A debris hopper slides like a drawer under a fixed steel shelf, and a small blower draws dusty air up out of it. The gap between rim and shelf has to be closed.

- The hopper's rim is a rectangle, 277 mm wide and 324 mm long in the sliding direction, of sheet 1.52 mm thick.
- When home, its far end stands against a frame plate. Nothing may extend past that plate's face.
- The rim runs 1.65 mm below the shelf's flat, painted underside.
- The blower gives at most 350 Pa.
- The hopper is pulled out by hand every night, so its far rim drags across the near side of the seal each time.
- Inside the rim the shelf has an air opening that must stay clear.
- Dust and some damp are normal. We build 300 machines a year.

At 350 Pa the seal has to stop dust, not hold pressure, while a thin steel edge drags over it every night. Rubber would grab and roll up. Felt lets the rim slide, so I use 2.5 mm felt, laser-cut as one frame and stuck to the shelf.

The gap is 1.65 mm, so the rim presses 0.85 mm into the felt. That takes up unevenness along the rim and stays light to pull.

The band is 9 mm wide. On three sides it is centred on the rim's outer face. The rim's sheet lies inward of that face, and as one side strays outward the opposite one strays inward, so a hopper that sits a little askew can be 3 mm off to either side, or 4.5 mm short of home, with its whole edge still on felt. On the far side it stops flush with the frame plate and lies wholly inward. One closed frame leaves no joints at the corners to leak or lift.

CAD program (CadQuery, mm):

```python
"""Hopper seal. It hangs under the filter shelf, and the hopper's rim slides on it.

The shelf's underside is z = 0. The hopper slides home toward +y, where the frame plate's face is at y = INNER_Y.
"""

import cadquery as cq

PLATE = 4.76
WALL = 6
HALF_WIDTH = 198
PANEL_Y = HALF_WIDTH - WALL
FRAME_Y = PANEL_Y - WALL
INNER_Y = FRAME_Y - PLATE
HOPPER_XS = (113, 390)
HOPPER_YS = (-143, INNER_Y)
HOPPER_SEAL, HOPPER_SEAL_WIDTH = 2.5, 9


def oblong(us, vs, r):
    return (
        cq.Sketch()
        .push([((us[0] + us[1]) / 2, (vs[0] + vs[1]) / 2)])
        .rect(us[1] - us[0], vs[1] - vs[0])
        .reset()
        .vertices()
        .fillet(r)
        .reset()
    )


(front, rear), half = HOPPER_XS, HOPPER_SEAL_WIDTH / 2
result = (
    cq.Workplane("XY")
    .placeSketch(oblong((front - half, rear + half), (HOPPER_YS[0] - half, HOPPER_YS[1]), 2))
    .extrude(-HOPPER_SEAL)
    .cut(
        cq.Workplane("XY")
        .placeSketch(oblong((front + half, rear - half), (HOPPER_YS[0] + half, HOPPER_YS[1] - HOPPER_SEAL_WIDTH), 2))
        .extrude(HOPPER_SEAL * 2, both=True)
    )
)
```
